People lean on the robot's touch screen with up to 200 N, 947 mm above this part. It spreads that moment from the mast into the chassis posts. It may let the screen sway 4 mm at most for 100 N.

Datum: the robot's middle; x is negative toward the front. The part lies under the 6 mm load deck.

- Mast: stands on the deck at x -391, with four M6 threads at x -407 and -375, y ±34, entered from below.
- Posts: four, at x -318 and -267, y ±75, with M8 threads entered from above.
- Deck: two M6 screws come down at x -385, y ±74.
- Three leads up to 4.5 mm thick rise at x -283, turn forward right under the deck, and enter the mast at x -390.
- Room: x -430 to -245, y ±105.

1,000 a year.

Sway sets the thickness, not strength. For 100 N the moment is 95 N m, and it bends the plate over the 73 mm from the mast's middle to the first posts, then fades out over the 51 mm to the second. In 10 mm steel, with 154 mm of width beside the leads, that tilts the mast by 0.0032 rad, or 3.0 mm at the screen. At 8 mm it would be almost 6 and miss the limit. The stress at 200 N is 83 MPa beside the post holes.

A flat blank of S235 is enough: laser cut, drilled and tapped in a jig, powder coated. It is 190 mm wide over the posts and tapers to 104 at the front edge, beyond the mast.

The leads need a way between deck and plate, so a 36 mm slot runs from x -406 to -276 and they lie within the plate's thickness. Mast and post holes are clearance holes of 6.6 and 9 mm; only the two for the deck screws are tapped.

CAD program (CadQuery, mm):

```python
"""Mast foot. Ties the mast to two rows of posts, which take a push on the head as a couple; at 14 kN their M8 screws keep the joints shut to 300 N. The harness runs in its slot."""

import cadquery as cq

SIDES = (-1, 1)  # left, right
CLEAR = {3: 3.4, 4: 4.5, 5: 5.5, 6: 6.6, 8: 9}  # clearance holes, ISO 273
END_POST = (315, 75)
FOOT_X, FOOT_W, FOOT_T, FOOT_ROWS, HARNESS_X, HARNESS_W = (-424, -253), 190, 10, (-318, -267), -276, 36
FOOT_SCREWS = [(-385, side * 74) for side in SIDES]  # beside the mast, they tie the deck to the foot
FOOT_POSTS = [(x, side * END_POST[1]) for x in FOOT_ROWS for side in SIDES]
MAST_X = -391
PORTS = (32, 68)


def grid(spacing, at=(0, 0)):
    return [(at[0] + a * spacing[0] / 2, at[1] + b * spacing[1] / 2) for a in SIDES for b in SIDES]


MAST_PORTS = grid(PORTS, (MAST_X, 0))
FOOT_HOLES = {6: MAST_PORTS, 8: FOOT_POSTS}

slot = (
    cq.Workplane("XY")
    .box(HARNESS_X - (MAST_X - 15), HARNESS_W, FOOT_T, centered=(False, True, False))
    .edges("|Z")
    .fillet(6)
    .translate((MAST_X - 15, 0, 0))
)

part = (
    cq.Workplane("XY")
    .polyline([(FOOT_X[0], -52), (MAST_X, -FOOT_W / 2), (FOOT_X[1], -FOOT_W / 2), (FOOT_X[1], FOOT_W / 2), (MAST_X, FOOT_W / 2), (FOOT_X[0], 52)])
    .close()
    .extrude(FOOT_T)
    .edges("|Z")
    .fillet(10)
    .cut(slot)
)
for size, points in FOOT_HOLES.items():
    part = part.faces(">Z").workplane(origin=(0, 0, 0)).pushPoints(points).hole(CLEAR[size])
part = part.faces(">Z").workplane(origin=(0, 0, 0)).pushPoints(FOOT_SCREWS).hole(6)

result = part
```
